This board is the chassis of a 375 g line-following robot, built 300 times a year, and carries its steering circuit. In mm from the middle of the axle, x forward, its underside lies 21.5 below the axle and 12 above the floor, between tyres with inner faces at y = ±49; it takes M3 screws at (34.5, 0), (53.5, 0) and (±7, ±35), 2.9 tapping screws for the nose at (88.5, 0), (97, ±41) and (139, 0), an M4 skid at (116, 0), a 4.2 press nut at (−20.5, 0), and a battery hook 20 wide that passes down at x = 20.5 to 22, reaches forward to 28 and slides back out. An upper board plugs into two six-pin sockets, pitch 2.54 along x, centred at (33.5, ±13). A nose leaves room to x = 143.9 and y = ±47.4 for six floor sensors with lamps, astride a 20 mm line; the centre of mass is at x = 23, leads are 0.6 thick and the battery's pins 1.14, and the robot must not tip over backwards.

The board has to be circuit and structure at once, so it is 1.6 mm FR4, etched, drilled and routed without tooling.

- The rear is 91 mm wide, 3.5 mm clear of each tyre. The tail ends at x = −33.5, where it meets the floor once the nose has risen 25 degrees.
- In front it narrows to a 26 mm neck and widens again into the sensor head. Held out by that head, the neck sees 3.7 N × 88 mm / 11.1 mm³ = 29 MPa, low for FR4.
- The inner sensors stand at y = ±13, which leaves 3 mm on each side of the line. The others follow at ±25 and ±37, each with its lamp 7 mm behind.
- The hook's window is 8.1 × 20.6 mm, with 0.3 mm of play around the hook. Its front edge is at x = 23, so the hook ends up 5 mm under the board.
- Lead holes are 1 mm, and 1.7 mm for the thicker battery pins.

The part in CadQuery (millimetres):

```python
"""Main board. x and y run from the middle of the axle; z = 0 is the board's underside, 21.5 below the axle."""

import cadquery as cq

TYRE_D = 67
MOTOR_Y = 35
BOARD_T = 1.6
BOARD_R = 3.5
TAIL_X = -TYRE_D / 2  # the tail meets the floor when the nose has risen 25 degrees, and keeps the robot from going over backwards
MAIN_OUTLINE = [(TAIL_X, 39), (-27, 45.5), (63, 45.5), (94, 13), (111, 13), (91, 37.5), (91, 46), (111.5, 47), (125.5, 34), (134, 18.5), (143.5, 8.5)]  # rear and head
SPACER_X = (34.5, 53.5)
M3_HOLE, M4_HOLE, SKID_X = 3.2, 4.3, 116  # skid
PITCH = 2.54
LEAD_HOLE = 1
MAIN_SWITCH = (57.5, 36.5)
TRIMMERS = [(79, 14), (69.5, 26.5), (33.5, 38.5)]  # inner, middle and outer channel
SPEED_TRIMMER = (-27, -35)  # on the tail
SENSORS, LAMP_BEHIND = [(128, 13), (120, 25), (111, 37)], 7
RELAY, FILM_CAPACITOR, BOARD_LINK = (35.5, 29), (35.5, 20.5), (33.5, 13)
CHIPS = [((72.5, 0), 0), ((44, 0), 90)]  # place and turn
BATTERY_PLUG = (20, 39)
VH_PITCH = 3.96
VH_HOLE = 1.7
SWITCH_PINS = [(x, y) for y in (-2.7, 2.7) for x in (-2.5, 0, 2.5)]
TRIMMER_PINS = [(-2.5, -2.5), (2.5, 0), (-2.5, 2.5)]  # RM-065
RELAY_PINS = [((k - 2.5) * PITCH, -PITCH) for k in (0, 2, 3, 4)] + [((k - 2.5) * PITCH, PITCH) for k in (4, 3, 2, 0)]  # G6S-2
CHIP_PINS = [((k - 3) * PITCH, row * 1.5 * PITCH) for row in (-1, 1) for k in range(7)]  # DIP-14
FILM_PINS = [(-5, 0), (5, 0)]
LINK_PINS = [((k - 2.5) * PITCH, 0) for k in range(6)]
PAIR_PINS = [(0, -PITCH / 2), (0, PITCH / 2)]  # 5 mm lamp and sensor
BATTERY_PINS = [(0, VH_PITCH / 2), (0, -VH_PITCH / 2)]  # plus, minus
NOSE_SCREWS = [(88.5, 0), (97, -41), (97, 41), (139, 0)]
BRACKET_FIX_X = 7
HOLDER_X = 4.5
HOLDER_L = 31
COVER_T = 1.5
COVER_PLAY = 0.5
HOOK_W = 20
HOOK_L = 6
HOOK_PLAY = 0.3
SLOT_AHEAD = 1
COVER_SCREW_BEHIND = 7.5
COVER_INSIDE = HOLDER_L / 2 + COVER_PLAY
COVER_OUTSIDE = COVER_INSIDE + COVER_T
COVER_SCREW_X = -COVER_OUTSIDE - COVER_SCREW_BEHIND
BOARD_NUT_HOLE = 4.2
SIDES = (-1, 1)  # right, left


def both(*places):
    """Each place on the right, then each on the left."""
    return [(x, side * y) for side in SIDES for x, y in places]


def pins_at(places, pins):
    return [(x + u, y + v) for x, y in places for u, v in pins]


def outline(half, radius):
    points = [(x, -y) for x, y in half] + half[::-1]
    return cq.Workplane("XY").polyline(points).close().extrude(BOARD_T).edges("|Z").fillet(radius)


LAMPS = [(x - LAMP_BEHIND, y) for x, y in SENSORS]
LINK_HOLES = pins_at(both(BOARD_LINK), LINK_PINS)
MAIN_LEAD_HOLES = (pins_at(both(MAIN_SWITCH), SWITCH_PINS) + pins_at([*both(*TRIMMERS), SPEED_TRIMMER], TRIMMER_PINS) + pins_at(both(RELAY), RELAY_PINS) + pins_at(both(FILM_CAPACITOR), FILM_PINS)
                   + pins_at(both(*SENSORS, *LAMPS), PAIR_PINS) + LINK_HOLES
                   + [hole for place, turn in CHIPS for hole in pins_at([place], [pin[::-1] if turn else pin for pin in CHIP_PINS])])
SPACERS = [(x, 0) for x in SPACER_X]
BRACKET_SCREWS = both((-BRACKET_FIX_X, MOTOR_Y), (BRACKET_FIX_X, MOTOR_Y))
COVER_SCREW = (HOLDER_X + COVER_SCREW_X, 0)
MAIN_SCREW_HOLES = [(*place, M3_HOLE) for place in SPACERS + BRACKET_SCREWS + NOSE_SCREWS] + [(*COVER_SCREW, BOARD_NUT_HOLE), (SKID_X, 0, M4_HOLE)]


def main_board_shape():
    """The routed edge of the chassis, with a window for the battery cover's hook."""
    window_l = COVER_T + HOOK_L + 2 * HOOK_PLAY
    window = (
        cq.Workplane("XY")
        .box(window_l, HOOK_W + 2 * HOOK_PLAY, BOARD_T, centered=(True, True, False))
        .edges("|Z").fillet(0.5)
        .translate((HOLDER_X + COVER_OUTSIDE + SLOT_AHEAD - window_l / 2, 0, 0))
    )
    return outline(MAIN_OUTLINE, BOARD_R).cut(window)


part = main_board_shape().faces(">Z").workplane(origin=(0, 0, 0))
for x, y, d in MAIN_SCREW_HOLES:
    part = part.pushPoints([(x, y)]).hole(d)
part = part.pushPoints(MAIN_LEAD_HOLES).hole(LEAD_HOLE)
part = part.pushPoints(pins_at([BATTERY_PLUG], BATTERY_PINS)).hole(VH_HOLE)

result = part
```
